Needed: 50,000 covers a year to close the underside of a small servo for model aircraft, over its circuit board. Heights are from the finished underside.

- The case edge is at height 2.0, 18.0 x 37.9 mm outside. Its opening is 16.4 x 36.3, free up to 3.1, with corner posts reaching 2 mm inside the screw axes.
- Four 2 mm screws on 14 x 33.9 have heads 3.6 across and 1.15 high. None may stand below the underside.
- The board is 14.4 wide with its underside at 2.3. Solder joints reach down to 1.5. A 9 x 16 foam pad presses on the board.
- A soft grommet, 5.8 wide at its neck and 7.2 at its flanges, rests on the cover at the rear.
- It must not close when turned end for end. A 16 mm motor stands 9.7 in front of the middle, its can starting at 3.5. Beside the board, 9.8 behind the middle, a space 5.8 long is free at each wall.

The joints reach down to 1.5 mm, so the floor is 1.2 mm thick inside a 2.0 mm rim. That leaves 0.3 mm under the lowest joint. The cover is moulded in PA6-GF30, matching the case it meets.

Corner notches 1.2 mm deep take the 1.15 mm screw heads and leave 0.8 mm of plastic under them. Each notch is about 4.1 mm square, which clears a 3.6 mm head.

A lip 0.8 mm high locates the cover in the opening with 0.05 mm of play. It is left out at the rear so that the grommet can sit flat.

Two keys, 4.0 mm long, stand up in the free spaces beside the board and reach a height of 5.0 mm. If the cover is turned round they meet the motor's can at 3.5 mm and hold the joint at least 1.5 mm open, which an assembler sees at once.

The model, in FreeCAD:

```python
"""Bottom cover."""

import math
import FreeCAD as App
import Part
from FreeCAD import Vector

LENGTH = 38.3
WIDTH = 18.4
CORNER_R = 1.5
LOW_SEAM, TOP_SEAM = 2.0, 23.8
DRAFT = 0.5
LEAN = math.tan(math.radians(DRAFT))
BASE_INSET = (TOP_SEAM - LOW_SEAM) * LEAN  # the middle case narrows downward by its draft
WALL = 1.05
SEAM_BREAK = 0.1
LEAD_IN, ROOT_R = 0.3, 0.3  # twice the chamfer of the lip and keys, and radius of inside corners
SCREW_X = 14.0
SCREW_Y = 33.9
NOTCH, NOTCH_H, NOTCH_R = 4.3, 1.2, 1.5
CLEAR_D = 2.2
COLUMN_R = 2.0
OUTPUT_Y = 9.8
DECK_Z = 18.1
MOTOR_BORE = 16.1
FLOOR, COVER_EDGE_R, LIP_T, LIP_H, LIP_PLAY = 1.2, 0.3, 0.8, 0.8, 0.05
COVER_KEY_L, COVER_KEY_H = 4.0, 3.0
SCREW_PLACES = [(x * SCREW_X / 2, y * SCREW_Y / 2) for x in (-1, 1) for y in (-1, 1)]
ROOM_INSET = (WIDTH - MOTOR_BORE) / 2  # of the case's inner walls, at height DECK_Z
MOUTH_INSET = ROOM_INSET - (DECK_Z - LOW_SEAM) * LEAN  # and at the lower seam
LIP_INSET = MOUTH_INSET + LIP_PLAY


def rounded_rectangle(width, length, radius, z=0.0):
    """A centred rectangular wire with round corners."""
    x, y = width / 2 - radius, length / 2 - radius
    corners = [(x, y, 0), (-x, y, 90), (-x, -y, 180), (x, -y, 270)]
    arcs = [Part.makeCircle(radius, Vector(cx, cy, z), Vector(0, 0, 1), a, a + 90) for cx, cy, a in corners]
    edges = []
    for arc, following in zip(arcs, arcs[1:] + arcs[:1]):
        edges += [arc, Part.makeLine(arc.Vertexes[-1].Point, following.Vertexes[0].Point)]
    return Part.Wire(edges)


def case_plan(z, inset=0.0):
    """The case's outline at a height."""
    return rounded_rectangle(WIDTH - 2 * inset, LENGTH - 2 * inset, CORNER_R - inset, z)


def room(z, height, inset, column_r=COLUMN_R):
    """The room between the walls and the four screw columns."""
    width, length = WIDTH - 2 * inset, LENGTH - 2 * inset
    space = Part.makeBox(width, length, height, Vector(-width / 2, -length / 2, z))
    plan = rounded_rectangle(SCREW_X + 2 * column_r, SCREW_Y + 2 * column_r, column_r, z)
    column = Part.Face(plan).extrude(Vector(0, 0, height))
    return space.cut([column.translated(Vector(x * SCREW_X, y * SCREW_Y, 0)) for x in (-1, 1) for y in (-1, 1)])


def edges_at(shape, z):
    """The edges that lie at a height."""
    return [e for e in shape.Edges if abs(e.CenterOfMass.z - z) < 1e-4]


def rib(x, y, width, length, height):
    """An upright block on the seam, centred on x and y, with a chamfered top."""
    block = Part.makeBox(width, length, height, Vector(x - width / 2, y - length / 2, LOW_SEAM))
    return block.makeChamfer(LEAD_IN / 2, edges_at(block, LOW_SEAM + height))


cover = Part.makeLoft([case_plan(0, BASE_INSET + LOW_SEAM * LEAN), case_plan(LOW_SEAM, BASE_INSET)], True, True)
cover = cover.makeFillet(COVER_EDGE_R, edges_at(cover, 0))
cover = cover.makeChamfer(SEAM_BREAK, edges_at(cover, LOW_SEAM))

# corner notches for the screw heads
notch = Part.Face(rounded_rectangle(2 * NOTCH, 2 * NOTCH, NOTCH_R)).extrude(Vector(0, 0, NOTCH_H))
cover = cover.cut([notch.translated(Vector(x * WIDTH / 2, y * LENGTH / 2, 0)) for x in (-1, 1) for y in (-1, 1)])

# locating lip, open for the grommet
side_x = (WIDTH - LIP_T) / 2 - LIP_INSET
end_y = (LENGTH - LIP_T) / 2 - LIP_INSET
column_r = COLUMN_R + 0.2
ribs = [rib(x, 0, LIP_T, SCREW_Y - 2 * column_r, LIP_H) for x in (-side_x, side_x)]
ribs.append(rib(0, -end_y, SCREW_X - 2 * column_r, LIP_T, LIP_H))

# two keys in the free spaces beside the board; turned round, they meet the motor
ribs += [rib(x, OUTPUT_Y, LIP_T, COVER_KEY_L, COVER_KEY_H) for x in (-side_x, side_x)]
cover = cover.fuse(ribs).removeSplitter()

pocket = room(FLOOR, LOW_SEAM - FLOOR, LIP_INSET + LIP_T, COLUMN_R + WALL)
pocket = pocket.makeFillet(ROOT_R, edges_at(pocket, FLOOR))
cover = cover.cut(pocket)

cover = cover.cut([Part.makeCylinder(CLEAR_D / 2, LOW_SEAM - NOTCH_H, Vector(x, y, NOTCH_H)) for x, y in SCREW_PLACES])

result = cover.removeSplitter()
Part.show(result)
```
